The turning floor of a gun carousel, which carries the guns and is driven at its rim.

- Datum: the vertical axis, at the top of the slewing ring.
- Ring: inner race 180 to 220 mm across, four M6 threads at radius 100, at 0°, 90°, 180° and 270°.
- Post support, also below: four M6 threads at radius 70, at 45° and every 90° on. The post's 30 mm foot passes down to it.
- Foam pad on top, lying flat: six M4 screws at radius 265, at 2°, 54°, 178°, 182°, 234° and 358°.
- Drive: a sprung rubber wheel, 12 mm wide, from 4 mm below the datum to 8 mm above.
- Load: 20 guns of 49 N, butts centred near radius 221.
- Room: radius 311, so that a socket reaches the floor anchors.
- Goes in by hand through a doorway of 500 × 1,250 mm.
- 300 a year, dry room.

This is a flat plate held near its middle and loaded near its edge. Each gun has an 18° sector, 34.6 mm wide at the ring's edge. There it bends with 49 N × 111 mm, which in 6 mm plate gives 26 MPa. Aluminium 6061-T6 carries that easily, and the disc weighs about 5 kg, where steel would be 14. That matters when one person tilts it through the doorway.

The radius is 308 mm, 3 mm inside the socket's path. The plain round rim is the drive track, and its 6 mm lies well within the wheel's 12 mm.

All eight M6 screws are countersunk from above, so the foam lies flat over them. The pad's six holes are tapped M4. The centre hole is 31 mm, so the post seats on its support and not on the aluminium. The disc is laser-cut, countersunk and powder coated.

CAD program (OpenSCAD, mm):

```openscad
// Disc.

$fn = 96;

RING_SPLIT = 220;
RING_BORE = 180;
INNER_R = (RING_SPLIT + RING_BORE) / 4;
DISC_R = 308;
DISC_T = 6;
DISC_SINK = 13.5;
FLANGE_R = 70;
DISC_SCREWS = concat(
    [for (k = [0:3]) [INNER_R, 90 * k]],
    [for (k = [0:3]) [FLANGE_R, 45 + 90 * k]]
);                                      // radius, angle
PITCH = 18;                             // degrees from gun to gun
PAD_SCREWS = [[265, 2], [265, 3 * PITCH], [265, 178]];  // radius, angle
POST_D = 30;
eps = 0.01;

module polar(r, angle) {
    rotate(angle) translate([r, 0, 0]) children();
}

module through_hole(d) {
    translate([0, 0, -eps]) cylinder(h = DISC_T + 2 * eps, d = d);
}

// 90 degree countersink, open at the top of the disc
module csk_hole(d, sink) {
    through_hole(d);
    translate([0, 0, DISC_T - sink / 2])
        cylinder(h = sink / 2 + eps, r1 = 0, r2 = sink / 2 + eps);
}

difference() {
    cylinder(h = DISC_T, r = DISC_R, $fn = 360);
    through_hole(POST_D + 1);

    for (place = PAD_SCREWS, half = [0, 180])
        polar(place[0], place[1] + half) through_hole(4);

    for (place = DISC_SCREWS)
        polar(place[0], place[1]) csk_hole(6.6, DISC_SINK);  // for ISO 10642 M6
}
```
